- Needed: 50,000 a year, to close the underside of a small servo that works in dust and splashes, −10 to 60 °C.
- Datum: centre of the metal body's lower end face, z up. The body is 40 × 20 mm with 1.2 mm corners, and has a rebate of 37.6 × 17.6 mm, 1.35 deep.
- A gasket of 0.8 mm cord runs round the body's edge and wants about a quarter of squeeze.
- A circuit board has its underside at z 0.55. Parts hang below it, and motor pins reach z −0.4.
- Four screws, 2 × 30 mm, heads 4.5 × 1.1, at ±17.3, ±7.2; their tips must reach z 28 to 29. Each has a 2 × 0.6 mm O-ring.
- At the +x end a rubber lead grommet rests on the cover at z 0; its inner flange is 7.2 mm wide.
- The servo tilts into a closed 41 mm cut-out. Nothing may hang below z −5.

A shallow tray in PA6-GF30, moulded in a plain two-part tool, does this job.

The seal sets the rim. A raised step, 38.4 × 18.4 mm, lands on the metal and fixes the gasket's gap at 0.6 mm, which is 25% squeeze however hard the screws are driven. A thin spigot enters the rebate to centre the cover. It is broken at the screws, and over 7.4 mm for the grommet.

The floor is 1.4 mm thick and leaves 1.95 mm under the board for its parts.

The screw heads sit in corner notches 1.2 mm deep, so they stay 0.1 mm inside the underside and the tips reach z 28.4. Over each head, a 3.4 mm recess 0.48 mm deep squeezes the O-ring by 20%. The notches are open to the outside faces.

The lower edge is rounded by 0.7 mm, which shortens the chord when the servo tilts into its cut-out.

CAD program (CadQuery, mm):

```python
"""Bottom cover. Origin: the middle of the underside, 2.8 below the brief's datum."""

import cadquery as cq

BODY_L, BODY_W, BODY_R = 40, 20, 1.2
LOWER_JOINT = 2.8
GASKET_CORD, GASKET_GAP = 0.8, 0.6  # squeezed by 25%
STEP_L, STEP_W, STEP_R = BODY_L - 2 * GASKET_CORD, BODY_W - 2 * GASKET_CORD, BODY_R - GASKET_CORD
REBATE_L = 37.6
REBATE_W = 17.6
SPIGOT_PLAY, SPIGOT_WALL = 0.25, 0.9
SCREW_X, SCREW_Y = 17.3, 7.2  # case screws
SCREWS = [(sx * SCREW_X, sy * SCREW_Y) for sx in (-1, 1) for sy in (-1, 1)]
SCREW_HOLE = 2.2
SCREW_SEAT = 1.2
DRAFT, INNER_R = 1, 0.35  # of the mouldings
SCREW_BOSS_D = 4
COVER_FLOOR, COVER_SPIGOT, COVER_EDGE, COVER_BOSS_D, HEAD_ROOM_D = 1.4, 0.45, 0.7, 6.8, 4.9
RING_SEAT_D = 3.4
RING_SEAT_H = 0.48
GROMMET_FLANGE_W = 7.2


def corner_cuts(radius, height):
    """Four round-cornered notches about the case screws, open to both outer faces."""
    return (
        cq.Workplane("XY")
        .rarray(2 * (SCREW_X + radius), 2 * (SCREW_Y + radius), 2, 2)
        .rect(4 * radius, 4 * radius)
        .extrude(height)
        .edges("|Z")
        .fillet(radius)
    )


def spigot(gap=0):
    """The rim that enters a rebate of the middle case, broken at the screws and, by gap, at the grommet."""
    length, width = REBATE_L - SPIGOT_PLAY, REBATE_W - SPIGOT_PLAY
    joint = cq.Workplane("XY", origin=(0, 0, LOWER_JOINT))
    ring = (
        joint.rect(length, width)
        .rect(length - 2 * SPIGOT_WALL, width - 2 * SPIGOT_WALL)
        .extrude(COVER_SPIGOT)
    )
    ring = ring.cut(
        cq.Workplane("XY", origin=(0, 0, LOWER_JOINT))
        .pushPoints(SCREWS)
        .rect(SCREW_BOSS_D - 0.8, SCREW_BOSS_D - 0.8)
        .extrude(COVER_SPIGOT)
    )
    if gap:
        ring = ring.cut(
            cq.Workplane("XY", origin=(0, 0, LOWER_JOINT))
            .center(length / 2, 0)
            .rect(4 * SPIGOT_WALL, gap)
            .extrude(COVER_SPIGOT)
        )
    return ring


rim = LOWER_JOINT - GASKET_GAP
cover = (
    cq.Workplane("XY", origin=(0, 0, rim))
    .placeSketch(cq.Sketch().rect(BODY_L, BODY_W).vertices().fillet(BODY_R))
    .extrude(-rim, taper=DRAFT)
    .faces("<Z")
    .edges()
    .fillet(COVER_EDGE)
)
step = (
    cq.Workplane("XY", origin=(0, 0, rim))
    .rect(STEP_L, STEP_W)
    .extrude(GASKET_GAP)
    .edges("|Z")
    .fillet(STEP_R)
)
cover = cover.union(step).union(spigot(GROMMET_FLANGE_W + 0.2))

# tray for the parts under the board
tray = (
    cq.Workplane("XY", origin=(0, 0, COVER_FLOOR))
    .rect(REBATE_L - SPIGOT_PLAY - 2 * SPIGOT_WALL, REBATE_W - SPIGOT_PLAY - 2 * SPIGOT_WALL)
    .extrude(LOWER_JOINT - COVER_FLOOR)
    .cut(corner_cuts(COVER_BOSS_D / 2, LOWER_JOINT))
    .edges("|Z and (>X or <X or >Y or <Y)")
    .fillet(0.4)
    .faces("<Z")
    .edges()
    .fillet(INNER_R)
)
cover = cover.cut(tray)

# corner notches for the screw heads, with seats for their rings
cover = cover.cut(corner_cuts(HEAD_ROOM_D / 2, SCREW_SEAT))
ring_seats = (
    cq.Workplane("XY").pushPoints(SCREWS).circle(RING_SEAT_D / 2).extrude(SCREW_SEAT + RING_SEAT_H)
)
screw_holes = cq.Workplane("XY").pushPoints(SCREWS).circle(SCREW_HOLE / 2).extrude(LOWER_JOINT)
cover = cover.cut(ring_seats).cut(screw_holes)

result = cover
```
